Sixteen of these a year hold the rear bars of a robot's legs, and one design should serve two places. Each goes through a 5 × 13 × 4 mm ball bearing and clamps its inner ring. Datum: the bearing's inboard face, counting inward.

At the knee there is an axle with a 5 mm plain bore to 4.5 mm and M5 thread from there to 11 mm. At hip and ankle a spacer with a 5 mm bore comes first, seated on a wall at 3.5 mm; a nut has M5 thread from 4.6 to 7.5 mm.

Outboard, only the inner ring may be touched. It is 7.4 mm across, and the shield round it lies 0.3 mm deeper, out to 11.2 mm. The worst load is 200 N across the pin at the bearing's middle: the robot on one heel in a full crouch.

One pin fits both places if its thread starts 3.5 mm inboard and it ends at 9 mm. It then has 2.9 mm of thread in the nut and 4.5 mm in the axle, less the chamfered tip. With the bearing's 4 mm that makes a 13 mm shank.

The plain part is 4.98 mm, which slides into bearing, spacer and axle with little play. At hip and ankle the load sits 5.5 mm from the wall, so 200 N gives 1.1 N m. The clamped spacer should take this. If the clamp is lost, the thread's core alone, 4.02 mm, is held only from the nut's first thread, 6.6 mm from the load. It then takes 1.32 N m and sees about 207 MPa. Annealed stainless 303 yields at about 240 MPa, so it still bears this, but with little in hand.

I turn it from 8 mm hexagon bar, so the head needs no milling. It is 2 mm thick, and its corners, 9.2 mm across, stay over the recessed shield and off the outer ring. A 0.5 mm chamfer starts the thread.

The model, in CadQuery:

```python
"""Pivot pin. z = 0 is the head's seat on the bearing's outboard face, and z points outboard; the brief's datum lies at z = -4."""

import math
import cadquery as cq

ROLL_W = 100
F695_WIDTH = 4
PIVOT_X = 53.5  # from the leg's middle to the inner face of a follower's bearing, whose flange lies outboard
PIN_D, PIN_PLAY, PIN_HEAD, PIN_AF, PIN_THREAD, PIN_TIP = 5, 0.02, 2, 8, 5.5, 0.5
SPACER_L = PIVOT_X - ROLL_W / 2


def pin_length(spacer):
    return F695_WIDTH + spacer + PIN_THREAD


spacer = SPACER_L

pin = (
    cq.Workplane("XY")
    .polygon(6, PIN_AF / math.cos(math.pi / 6))
    .extrude(PIN_HEAD)
    .faces("<Z")
    .workplane()
    .circle((PIN_D - PIN_PLAY) / 2)
    .extrude(pin_length(spacer))
    .faces("<Z")
    .edges()
    .chamfer(PIN_TIP)
)

result = pin
```
